- Ties the two lengthwise webs of a beam together beside a wheel set, and carries the deck out to the cart's edge.
- Datum: x from the cart's centre line, depth from the deck's underside.
- The lengthwise webs, 12 thick and 138 deep, stand at x 396 and 664. Each has a 12.4 slot in its lower 69 mm for this part.
- At the edge, the rim's upright plate begins at x 905. Its flange reaches in to x 825, with its top 102 deep.
- Motors are lifted out within x 180; keep clear.
- A loom of 10 to 18 mm leads passes at x 760, 39 deep.
- Load: 4.5 kN from the deck outside x 664, centred 130 mm out.
- Sixty a year; part of a welded frame.

Laser-cut from 12 mm S355, the plate locates itself in the frame without a jig: two 12.4 slots, open at the top and 69 deep, slide up over the slotted webs from below as half laps.

It runs from x 380, just past the inner web, to the rim at 905. Going further inward would only bring it nearer the motors' way out. The lower outer corner is stepped to sit over the rim's flange.

The weakest section is at the outer slot, where 69 mm of depth is left. There 4.5 kN x 0.13 m gives 0.585 kN·m, and 0.585 kN·m / (12 x 69² / 6) = 61 MPa, even without help from the deck.

The leads pass a rounded slot of 90 x 50. It leaves 14 mm of plate under the deck and 74 below, and has room for a rubber edging.

CAD program (CadQuery, mm):

```python
"""Short cross web. x runs from the cart's centre line, y up from the floor; the deck's underside is at y = 714."""

import cadquery as cq

WIDTH = 1850
HEIGHT = 750
SIDE = WIDTH / 2
TREAD_T = 6
DECK_T = 30
WEB_T = 12
DECK_TOP = HEIGHT - TREAD_T
DECK_Z = DECK_TOP - DECK_T
TRACK = 1060
SET_X = TRACK / 2
PAD_Z = 536
PAD_T = 40
RIM_Z = 600
RIM_FLANGE = 100
RIM_INSET = 8
RIM_WEB_Z = RIM_Z + WEB_T
INNER_X = SIDE - RIM_INSET - WEB_T
WEB_Z = PAD_Z + PAD_T
LAP_Z, LAP_W = (WEB_Z + DECK_Z) / 2, WEB_T + 0.4
BEAM_HALF = 134
BEAM_W = 300
LONG_X = [SET_X + k * BEAM_HALF for k in (-1, 1)]
LANE_Z = 675
WAY = (90, 50)
WAY_X = 760


def cross_outline(left, bottom):
    """A web across the cart from x = left to the rim, stepped over the rim's flange"""
    side = [(SIDE - RIM_FLANGE, bottom), (SIDE - RIM_FLANGE, RIM_WEB_Z), (INNER_X, RIM_WEB_Z), (INNER_X, DECK_Z)]
    return cq.Workplane("XY").polyline(side + [(left, DECK_Z), (left, bottom)]).close()


result = (
    cross_outline(SET_X - BEAM_W / 2, WEB_Z)
    .extrude(WEB_T)
    .pushPoints([(x, (LAP_Z + DECK_Z) / 2) for x in LONG_X])
    .rect(LAP_W, DECK_Z - LAP_Z)
    .cutBlind(WEB_T)
    .pushPoints([(WAY_X, LANE_Z)])
    .slot2D(*WAY)
    .cutBlind(WEB_T)
)
```
